In a belt axis, this part joins the motor to the machine and carries the belt pulley's shaft, because the motor's own bearings must not take the belt's pull. Heights are from the machine's mounting face.

- Machine: 38.2 mm bore, four M4 threads on a 47.14 mm square
- Belt: middle at +24 mm, pulling sideways with 180 N; the pulley's hub ends at +7 mm
- Pulley shaft: 8 mm, in two 608 bearings (22 × 7 mm)
- Motor: NEMA 23, pilot 38.1 mm, 8 mm shaft reaching 21 mm, 1.9 N·m
- Coupling between the shafts: 20 mm across, 25 mm long, with radial set screws 5 and 20 mm from its motor end, to be tightened in place
- Motor face no lower than -62 mm
- 450 a year

The belt runs well above the mounting face, so the upper bearing should sit as high as possible. It goes into a 38.1 mm spigot that enters the machine's bore, centres the housing and ends 1 mm under the pulley's hub.

The bearings are 22 mm apart, and the belt is 21.5 mm above the upper one, which takes 180 × 43.5/22 = 356 N. That is light for a 608.

The body is 6061, 56.4 mm square like the motor, milled and bored from both ends. Each bearing enters from its own end into a tight 21.99 mm seat, with an 18.5 mm bore between them as shoulder. Below lies a 26 mm room for the coupling. The motor face comes to -58 mm.

Four 4.5 mm holes run right through, so the motor's long screws hold motor and housing together. Two 6 mm side holes let a key reach the coupling's screws.

The model, in CadQuery:

```python
"""Drive housing. Its spigot enters the machine's bore; the motor's screws pass through it, and a key reaches the coupling by its side.
z = 0 lies 10 mm above the machine's mounting face."""

import cadquery as cq

CLEAR = {3: 3.4, 4: 4.5, 5: 5.5, 6: 6.6, 12: 13}  # ISO 273 clearance holes

DECK_T = 10
NEMA_23 = dict(side=56.4, pitch=47.14, pilot=38.1, reach=21, corner=4)
HTD_3M = dict(width=15)
BELT_H = 14
PULLEY_HUB = 7.5
PULLEY_FACE, PULLEY_RIM = HTD_3M["width"] + 1.5, 1.2
PULLEY_HUB_Z = (-PULLEY_FACE / 2 - PULLEY_RIM - PULLEY_HUB, -PULLEY_FACE / 2 - PULLEY_RIM)
DRIVE_FACE, DRIVE_SEAT, DRIVE_LIP, DRIVE_ROOM, DRIVE_SHIM, DRIVE_BEARING_W, COUPLING_L, COUPLING_SCREWS = -68, 21.99, 18.5, 26, 1, 7, 25, (5, 20)  # the seats are 22 N7
DRIVE_TOP, DRIVE_COUPLING_Z = BELT_H + PULLEY_HUB_Z[0] - DRIVE_SHIM, DRIVE_FACE + NEMA_23["reach"] - 12
DRIVE_BEARING_Z = (DRIVE_COUPLING_Z + COUPLING_L + DRIVE_SHIM, DRIVE_TOP - DRIVE_BEARING_W)

half, room = NEMA_23["side"] / 2, DRIVE_FACE + 2
lower, upper = DRIVE_BEARING_Z

body = (
    cq.Workplane("XY", origin=(0, 0, DRIVE_FACE))
    .rect(2 * half, 2 * half)
    .extrude(-DECK_T - DRIVE_FACE)
    .edges("|Z")
    .fillet(NEMA_23["corner"])
)
spigot = (
    cq.Workplane("XY", origin=(0, 0, -DECK_T))
    .circle(NEMA_23["pilot"] / 2)
    .extrude(DRIVE_TOP + DECK_T)
)

# The stepped bore, from the motor's face up to the top of the spigot
pilot_r = (NEMA_23["pilot"] + 0.1) / 2  # NEMA 23 pilot
bore = (
    cq.Workplane("XZ")
    .polyline([
        (0, DRIVE_FACE),
        (pilot_r, DRIVE_FACE),
        (pilot_r, room),
        (DRIVE_ROOM / 2, room),
        (DRIVE_ROOM / 2, lower),
        (DRIVE_SEAT / 2, lower),
        (DRIVE_SEAT / 2, lower + DRIVE_BEARING_W),
        (DRIVE_LIP / 2, lower + DRIVE_BEARING_W),
        (DRIVE_LIP / 2, upper),
        (DRIVE_SEAT / 2, upper),
        (DRIVE_SEAT / 2, DRIVE_TOP),
        (0, DRIVE_TOP),
    ])
    .close()
    .revolve(360, (0, 0), (0, 1))
)

# The motor's screws
screws = (
    cq.Workplane("XY", origin=(0, 0, DRIVE_FACE))
    .rarray(NEMA_23["pitch"], NEMA_23["pitch"], 2, 2)
    .circle(CLEAR[4] / 2)
    .extrude(-DECK_T - DRIVE_FACE)
)

# The key's way to the coupling's screws
key_holes = (
    cq.Workplane("XZ", origin=(0, half, 0))
    .pushPoints([(0, DRIVE_COUPLING_Z + z) for z in COUPLING_SCREWS])
    .circle(6 / 2)
    .extrude(half - DRIVE_ROOM / 2 + 1)
)

result = body.union(spigot).cut(bore).cut(screws).cut(key_holes)
```
